- Joins two fixed contacts when a switch pole closes: 63 A continuous, 1,600 A for one second.
- It carries two riveted contact tips, 14.8 mm apart, with heads 5 mm across and shanks 2.5 mm. Their upset ends on the back are 3.4 mm across.
- A spring, 11 mm outside diameter, presses on the middle of the back with 21 N closed and 31 N open.
- A forked plastic follower moves it. The prongs are 4 mm wide and 11.4 mm apart, one at each long edge, and must keep the bridge from turning or sliding out.
- The chamber is 23.8 mm long and 15.1 mm across.
- Hot gas from arcs reaches it. 90,000 a year.

Copper of 2 mm thickness keeps the heat low. Between the notches for the prongs it is 11 mm wide, so the section there is 22 mm² and carries 2.9 A/mm² at 63 A. Even 1,600 A gives only 73 A/mm² for the one second.

The notches are 4.3 mm long for the 4 mm prongs. They key the bridge in both directions, yet leave it free to tilt until both tips touch. Beside them it widens to 13 mm, then narrows to 6.8 mm at the ends, where little metal is needed beyond the tips. At 20.6 mm long it keeps 1.6 mm from each end of the chamber.

The upset rivet ends lie 11.4 mm apart, inside to inside, so they also centre the 11 mm spring. The piece is blanked flat from strip, with both rivet holes pierced first as pilots, then tumbled and silver-plated.

CAD program (OpenSCAD, mm):

```openscad
// Contact bridge. Double break; 22 mm2 of copper at the waist, whose notches key it to the follower. The spring sits between the tips' upset ends

$fn = 96;

BRIDGE_L = 20.6;
BRIDGE_W = 13;
BRIDGE_END = 6.8;
BRIDGE_T = 2;
WAIST = 11;
NOTCH_W = 4.3;
TIP_X = 7.4;
TIP_SHANK = 2.5;
eps = 0.01;

function mirrored(corners) =
    concat(corners, [for (i = [len(corners) - 1:-1:0]) [-corners[i].x, corners[i].y, corners[i].z]]);

function turned(corners) =
    concat(corners, [for (c = corners) [-c.x, -c.y, c.z]]);

function unit(v) = v / norm(v);

function xy(c) = [c.x, c.y];

// The arc of radius r that rounds corner p between its neighbours a and b.
function arc(a, p, b, r) =
    let (
        u = unit(a - p),
        v = unit(b - p),
        half = acos(u * v) / 2,
        centre = p + unit(u + v) * r / sin(half),
        start = p + u * r / tan(half) - centre,
        from = atan2(start.y, start.x),
        sweep = (180 - 2 * half) * sign(cross(-u, v)),
        steps = ceil($fn * abs(sweep) / 360)
    )
    [for (i = [0:steps]) centre + r * [cos(from + sweep * i / steps), sin(from + sweep * i / steps)]];

// A face from its corners (x, y, radius).
module blank(outline) {
    n = len(outline);
    polygon([
        for (i = [0:n - 1])
            each arc(xy(outline[(i + n - 1) % n]), xy(outline[i]), xy(outline[(i + 1) % n]), outline[i].z)
    ]);
}

function bridge_outline() =
    let (a = BRIDGE_W / 2, n = NOTCH_W / 2, w = WAIST / 2)
    turned(mirrored([[BRIDGE_L / 2, BRIDGE_END / 2, 1.5], [n + 2, a, 1], [n, a, 0.3], [n, w, 0.3]]));

difference() {
    linear_extrude(BRIDGE_T)
        blank(bridge_outline());
    for (x = [-TIP_X, TIP_X])
        translate([x, 0, -eps])
            cylinder(d = TIP_SHANK, h = BRIDGE_T + 2 * eps);
}
```
